A drone's radio receiver has a thin dipole aerial that must be held out at one corner of the frame, clear of the structure. The corner offers two round posts between two plates. From the motor axis, x outward, in mm:

- aluminium posts 6 in diameter, 12 long, at x 7.8, y ±9.8; free to slide onto from below before the lower plate goes on;
- carbon plates, their outer edge at x 12.1;
- aerial 42 long, lying across the corner parallel to y, midway between the plates. Its middle 21.4 is a sleeve 4 in diameter, the ends are 1.2. Its lead, 0.9 in diameter, leaves the sleeve's middle toward the motor axis and runs between the posts to the receiver.

The aerial weighs 1 g, but the motor beside it shakes everything, and crashes bend it. It should go in and out by hand. Add no metal near it, and no loose fasteners. 1,500 a year.

A soft moulding can grip the aerial, give way in a crash and stay clear to radio, so I choose TPU, injection moulded. The mould parts through the ears, and two side pins form their eyes.

Two sleeves with 6.2 mm bores slide over the posts. They are 11.6 mm tall in a 12 mm gap, so the closing plate traps them and no fastener is needed. Walls of 0.9 mm keep them light. A low bar, 1.4 mm thick, joins the two so the clip goes on as one piece.

Each sleeve carries an octagonal ear, 2.2 mm thick and 10.4 mm across, which fits between the plates. The eye is 3.6 mm for the 4 mm aerial sleeve, so it stretches and holds by friction. But a closed eye doesn't let the 0.9 mm lead at the aerial's middle past, and with two of them the aerial can't go in or out while its lead is plugged into the receiver. So one ear has a slit 1.2 mm wide from its eye to its outer edge, formed by a fin on its side pin. This ear grips less than the closed one. The aerial slides in lengthwise through the slit ear with its lead in the slit, and is turned until the lead faces the motor. Its middle starts 32 mm from its seat, so the lead needs about 35 mm of slack, which I ask the wiring's designer to leave along its run. Eye centres lie at x = 14.2 mm, which just brings the aerial past the plates' edge. Carbon and aluminium both conduct, and the aerial's axis is still only 3.4 mm from the posts and 6.4 mm from the plates, which can detune it and cost range. The range must be measured on a complete drone before the mould is cut; if it falls short, the eyes move further out.

CAD program (FreeCAD, mm):

```python
"""Aerial clip. Two sleeves on the corner's posts, with an eyed ear each for the receiver's aerial."""

import math

import FreeCAD as App
import Part
from FreeCAD import Vector

POST_D = 6
POST_AT = (7.8, 9.8)
CLIP_D = 8
CLIP_H = 11.6
EAR_X = 14.2
EAR_AF = 10.4
EAR_T = 2.2
EAR_HOLE = 3.6
SLIT_W = 1.2  # lets the aerial's 0.9 lead past


def both_sides(half):
    return [*half, *[(x, -y) for x, y in reversed(half)]]


def ear(y):
    """Octagonal ear with its eye, centred on y."""
    r = EAR_AF / 2 / math.cos(math.pi / 8)
    angles = [math.radians(22.5 + 45 * i) for i in range(8)]
    points = [
        Vector(EAR_X + r * math.cos(a), y + EAR_T / 2, CLIP_H / 2 + r * math.sin(a))
        for a in angles
    ]
    plate = Part.Face(Part.makePolygon(points + points[:1])).extrude(Vector(0, -EAR_T, 0))
    eye = Part.makeCylinder(EAR_HOLE / 2, 2 * EAR_T, Vector(EAR_X, y - EAR_T, CLIP_H / 2), Vector(0, 1, 0))
    return plate.cut(eye)


POSTS = both_sides([POST_AT])

sleeves = [Part.makeCylinder(CLIP_D / 2, CLIP_H, Vector(x, y, 0)) for x, y in POSTS]
bridge = Part.makeBox(
    1.4, 2 * POST_AT[1], 3,
    Vector(POST_AT[0] + CLIP_D / 2 - 1.6 - 1.4 / 2, -POST_AT[1], 0),
)
ears = [ear(y) for _, y in POSTS]
clip = sleeves[0].multiFuse([sleeves[1], bridge, *ears]).removeSplitter()

# slit in one ear, from its eye to its outer edge
slit = Part.makeBox(
    EAR_AF, 2 * EAR_T, SLIT_W,
    Vector(EAR_X, POST_AT[1] - EAR_T, CLIP_H / 2 - SLIT_W / 2),
)
clip = clip.cut(slit)
for x, y in POSTS:
    clip = clip.cut(Part.makeCylinder(POST_D / 2 + 0.1, CLIP_H + 2, Vector(x, y, -1)))

result = clip.removeSplitter()
Part.show(result)
```
